Above the upper heater of a small oven, something must throw the glow down onto the food and shade the chamber's roof.

Datum: the heater's axis at mid-length; mm.

- Heater: 575 W quartz tube, 11 in diameter, its coil near 750 °C. Ceramic end caps, 16 square, begin 126 from the middle.
- Side walls: inner faces 137 to each side, 0.6 thick. Each has a slot 10.4 wide and 1.0 high, centred 10.3 above the axis.
- Roof: underside 14 above the axis.
- No load but its own weight. It heats far faster than the walls and must not push them apart.
- It goes in before the second wall is fitted.
- Needed: 300,000 a year.

Growth sets the length. The channel is 273 mm long, which leaves 0.5 mm at each wall. That covers a rise of 1.0 / (273 × 10.5 × 10⁻⁶) = 350 K over the walls. Tabs 10 mm wide run on through the slots, 4 mm past the walls' inner faces, so it cannot drop out when it shifts.

Bright stainless 430, 0.6 mm thick, reflects well and stands the heat without a coating. A progressive die makes it from strip.

The flat middle lies 10 mm above the axis: 2 mm over the ceramic caps and 3.4 mm under the roof. On each side a wing runs 7 mm out and 4 mm down. The wings turn stray glow downward, widen the shade to 34 mm and stiffen the thin strip along its length. There are no holes, because each would let heat through to the roof.

CAD program (CadQuery, mm):

```python
"""Reflector."""

import math

import cadquery as cq

T, BEND = 0.6, 1  # body sheet and its inside bend radius
CHAMBER_W = 274
GUARD_GAP = 10
GUARD_TAB = 10
GUARD_PLAY = 0.5

half = 10
flange = (7, 4)

z = GUARD_GAP + T / 2
slope = math.atan2(flange[1], flange[0])
dy, dz = T / 2 * math.sin(slope), T / 2 * math.cos(slope)
tip_y, tip_z = half + flange[0], z - flange[1]

# centres of the bends, at -bend_y and bend_y
bend_y = half - (BEND + T / 2) * math.tan(slope / 2)
bend_z = z - BEND - T / 2


def on_bend(side, r, angle):
    """The point of a bend at radius r, angle away from the top; side is -1 or 1."""
    return side * (bend_y + r * math.sin(angle)), bend_z + r * math.cos(angle)


outer, inner = BEND + T, BEND
channel = (
    cq.Workplane("YZ")
    .moveTo(-tip_y - dy, tip_z + dz)
    .lineTo(*on_bend(-1, outer, slope))
    .threePointArc(on_bend(-1, outer, slope / 2), on_bend(-1, outer, 0))
    .lineTo(*on_bend(1, outer, 0))
    .threePointArc(on_bend(1, outer, slope / 2), on_bend(1, outer, slope))
    .lineTo(tip_y + dy, tip_z + dz)
    .lineTo(tip_y - dy, tip_z - dz)
    .lineTo(*on_bend(1, inner, slope))
    .threePointArc(on_bend(1, inner, slope / 2), on_bend(1, inner, 0))
    .lineTo(*on_bend(-1, inner, 0))
    .threePointArc(on_bend(-1, inner, slope / 2), on_bend(-1, inner, slope))
    .lineTo(-tip_y + dy, tip_z - dz)
    .close()
    .extrude(CHAMBER_W / 2 - GUARD_PLAY, both=True)  # room to grow when hot
)

tabs = (
    cq.Workplane("XY", origin=(0, 0, GUARD_GAP))
    .rect(CHAMBER_W + 8, GUARD_TAB)
    .extrude(T)
    .edges("|Z")
    .fillet(1.5)
)

result = channel.union(tabs)
```
